- Closes the process side of a capacitance pressure capsule and leads the gas from its tube to a stretched foil.
- Datum: the foil's process face and the capsule's axis.
- Foil: nickel alloy 625, 0.15 mm thick, 52 mm outside, free over 40 mm, tension 30 N/mm. Its outer edge is welded to this part.
- Reverse pressure reaches 310 kPa. The foil's outer part must then be caught within 0.06 mm of rest, to spare a weld seam on 41 mm diameter.
- Tube: 12.7 mm outside, 11 mm bore, same alloy, on the axis, welded gas tight.
- Baffle: a disc 23.9 mm across and 1 mm thick between tube and foil, never touched by the foil.
- The oven that surrounds the capsule seats on the back face.
- Helium leak below 1e-9 mbar l/s; vacuum clean; 45 °C.
- 1,000 a year.

Foil and tube are both welded here, so the cup is turned from the same nickel alloy 625 and stress relieved.

A 2 mm rim carries the foil's edge. Inside it the floor lies only 0.05 mm down and catches the foil in reverse. That depth is too fine for turning alone, so the rim is lapped to it after the tube and baffle are welded in.

The baffle sits in a 24 mm recess on a ledge 1.8 mm down, so its top is 0.8 mm from the foil. Over that recess the foil dips less than 0.05 + 0.31 x 12² / (4 x 30) = 0.42 mm. A 21 mm plenum below spreads the gas.

The tube enters a 12.74 mm socket from the back and meets a 0.5 mm stop. A groove 1 mm deep round the bore leaves a lip about 1 mm thick, near the tube's 0.85 mm wall, so the weld heats both evenly. The cup is 8 mm high.

The model, in build123d:

```python
"""Process cup."""

from build123d import *

TUBE_D = 12.7
TUBE_WALL = 0.85
TUBE_BORE = TUBE_D - 2 * TUBE_WALL
TUBE_FIT = 12.74
CAPSULE_D = 52
CUP_H, CHAMBER_D, CHAMBER, PLENUM_D, PLENUM = 8, 48, 0.05, 21, 3  # the chamber's floor stops the foil in reverse before its seam, which the weld has softened, takes a set
BAFFLE_T = 1
BAFFLE_SEAT = 24
BAFFLE_SINK = 0.8  # baffle and welds stay clear of the foil, which dips 0.3 at 310 kPa in reverse
TREPAN_D, TREPAN_W, TREPAN_DEEP, TUBE_STOP = 16.8, 2, 1, 0.5  # a weld lip as thin as the tube, with a stop for the tube's end
BAFFLE_Z = -BAFFLE_SINK - BAFFLE_T


def turned(*profile):
    """Body of revolution from its (diameter, z) corners."""
    with BuildPart() as body:
        with BuildSketch(Plane.XZ):
            Polygon(*[(d / 2, z) for d, z in profile], align=None)
        revolve(axis=Axis.Z)
    return body.part


def annulus(outer, inner, height):
    return turned((inner, 0), (outer, 0), (outer, height), (inner, height))


def trepan():
    return annulus(TREPAN_D + TREPAN_W, TREPAN_D - TREPAN_W, TREPAN_DEEP)


CUP_BORE = [(CHAMBER_D, 0), (CHAMBER_D, -CHAMBER), (BAFFLE_SEAT, -CHAMBER), (BAFFLE_SEAT, BAFFLE_Z), (PLENUM_D, BAFFLE_Z), (PLENUM_D, -PLENUM), (TUBE_BORE, -PLENUM)]


def tube_socket(lip, mouth):
    stop = lip + (TUBE_STOP if mouth > lip else -TUBE_STOP)
    return [(TUBE_BORE, stop), (TUBE_FIT, stop), (TUBE_FIT, mouth)]


with BuildPart() as cup:
    add(turned(*CUP_BORE, *tube_socket(-PLENUM, -CUP_H), (CAPSULE_D, -CUP_H), (CAPSULE_D, 0)))
    with Locations((0, 0, -PLENUM - TREPAN_DEEP)):
        add(trepan(), mode=Mode.SUBTRACT)

result = cup.part
```
